Please design the sacrificial board that lies on the metal bed of a small CNC mill. Users clamp blanks to it, cut into it and replace it; each of our 450 machines a year ships with one.

Datum: the middle of the board, on the bed plate's top face. The plate reaches to y ±120 and has these holes:
- M5 threads for work clamps, 8 x 6, at 45 mm pitch in x and 40 mm in y, centred.
- 4 mm dowel holes at x 0, ±45 and ±135, y 0 and ±80.
- Six M5 threads to hold the board, at x 0 and ±168, y ±110.

A tool rack's face stands at x = 180. The work area is 360 mm wide. At the bottom of its travel the cutter's tip is 16 mm above the plate. Cuts push sideways with up to 135 N. Nothing metal may lie where the cutter can reach.

A board that is meant to be cut has to be cheap, flat and kind to cutters, so it is MDF, routed in one set-up from above.

It measures 359 x 240 mm and is 18 mm thick. The lowest tip, at 16 mm, can therefore cut 2 mm into it, enough to go through a blank, and never reaches the plate.

The board's right edge lies at x = 179, 1 mm short of the tool rack. A board of the full 360 mm would lie hard against the rack, with no gap. MDF can grow by almost 1 mm over this width between a dry room and a damp one, half of it toward the rack, and the screws let the board sit 0.25 mm off. Together that takes up to 0.75 mm, and leaves 0.25 mm for the tolerance of the cut edge. The holes match the plate's, so the datum lies 0.5 mm to the right of the board's true middle. The 1 mm strip of plate beside the rack is bare, but the lowest tip stays 16 mm above it.

The six holding screws sit in 10.5 mm wells, whose floors are 7 mm above the plate. With a 1 mm washer and a 5 mm head, the metal ends at 13 mm, 3 mm below the lowest tip. The washers spread the load, since MDF crushes under a bare head.

Clamp screws pass through 48 holes of 5.5 mm, and dowels through 15 of 4.1 mm. The holding screws leave the board 0.25 mm of play each way, more than the dowels allow, so put two dowels through the board into the plate before tightening the screws. Use dowels long enough to stand proud of the board, and pull them out before any cut, since they are metal within the cutter's reach.

CAD program (CadQuery, mm):

```python
"""Spoilboard."""

import cadquery as cq

CLEARANCE = {2.5: 2.9, 2.9: 3.4, 3: 3.4, 4: 4.5, 5: 5.5, 6: 6.6}
BOARD_W, BOARD_D, BOARD_T = 360, 240, 18       # the width is the work area's, up to the tool rack
RACK_GAP = 1                                   # the board stops short of the rack, since MDF swells
BOARD_BOLTS, BOARD_GRIP = [(x, y) for x in (-168, 0, 168) for y in (-110, 110)], 8
BOARD_WASHER, BOARD_WELL = (5.3, 10, 1), 10.5  # ISO 7089 M5, under each head
DOWEL_HOLES = [(45 * i, 80 * k) for i in (-3, -1, 0, 1, 3) for k in (-1, 0, 1)]

WELL_FLOOR = BOARD_GRIP - BOARD_WASHER[2]

result = (
    cq.Workplane("XY", origin=(-BOARD_W / 2, 0, 0))
    .box(BOARD_W - RACK_GAP, BOARD_D, BOARD_T, centered=(False, True, False))
    .faces(">Z")
    .workplane(origin=(0, 0, BOARD_T))
    .tag("top")
    .rarray(45, 40, 8, 6)
    .hole(CLEARANCE[5])
    .workplaneFromTagged("top")
    .pushPoints(DOWEL_HOLES)
    .hole(4.1)
    .workplaneFromTagged("top")
    .pushPoints(BOARD_BOLTS)
    .cboreHole(CLEARANCE[5], BOARD_WELL, BOARD_T - WELL_FLOOR)
)
```
